- A hatch on a foam aircraft pod has a flat tongue at its front edge. This piece holds the tongue down, lets the hatch tip open, and stops it at 20°.
- Datum: the hatch's tipping axis; y aft, z up, in mm.
- Tongue, hatch shut: 30 wide, 3 thick, underside at z = -13, reaching forward to y = -10.
- The piece is glued into a pocket across the joint of the two pod halves, with its rear face at y = 0.5. The pod's skin limits it to z = -3.
- Load: 9 N upward from the tongue, half of the suction on the hatch.
- Needed: 3,000 a year.

Foam alone would wear where the tongue rubs, so a flat slotted plate takes the load. It is laser-cut from 3 mm plywood, which glues well to foam and needs no tool.

The slot is 30.4 mm wide. Its top lies 0.2 mm above the shut tongue, which leaves the hatch little play. Its bottom follows from the 20°: at the plate's front face the tipped tongue's underside is at -13 / cos 20° - 2.5 × tan 20° = -14.7 mm. The slot is thus 4.9 mm high, and its lower edge is the stop.

The bar above the slot is 3.8 mm deep. Under 9 N spread over 30 mm it sees about 5 MPa, which is little for plywood. The plate is 44 mm wide and 18 mm high, which gives it glued area in both pod halves.

The part in CadQuery (millimetres):

```python
"""Tongue catch. y points up, with the hatch's tipping axis at y = 108; z runs forward from the plate's rear face. The shut hatch's tongue lies under the slot's top; the room below lets it tip by HATCH_SWING."""

import math
import cadquery as cq

PLY = 3  # plywood and ABS sheet
TONGUE_W = 30
TONGUE_Z = 95
CATCH_W, CATCH_Y, CATCH_Z = 44, -229.5, (84, 102)  # slotted plate that takes the tongue, and its rear face
HATCH_PIVOT, HATCH_SWING = (-230, 108), 20  # the hatch tips about its front edge; from 4 degrees on it can be drawn out aft
TAB_PLAY = 0.1

swing, (pivot_y, pivot_z) = math.radians(HATCH_SWING), HATCH_PIVOT
top, bottom = TONGUE_Z + PLY + 2 * TAB_PLAY, pivot_z - (pivot_z - TONGUE_Z) / math.cos(swing) - (pivot_y - CATCH_Y + PLY) * math.tan(swing)
catch = (
    cq.Workplane("XY")
    .center(0, sum(CATCH_Z) / 2)
    .rect(CATCH_W, CATCH_Z[1] - CATCH_Z[0])
    .extrude(PLY)
    .edges("|Z")
    .fillet(2)
)
slot = (
    cq.Workplane("XY")
    .center(0, (top + bottom) / 2)
    .rect(TONGUE_W + 4 * TAB_PLAY, top - bottom)
    .extrude(PLY)
)

result = catch.cut(slot)
```
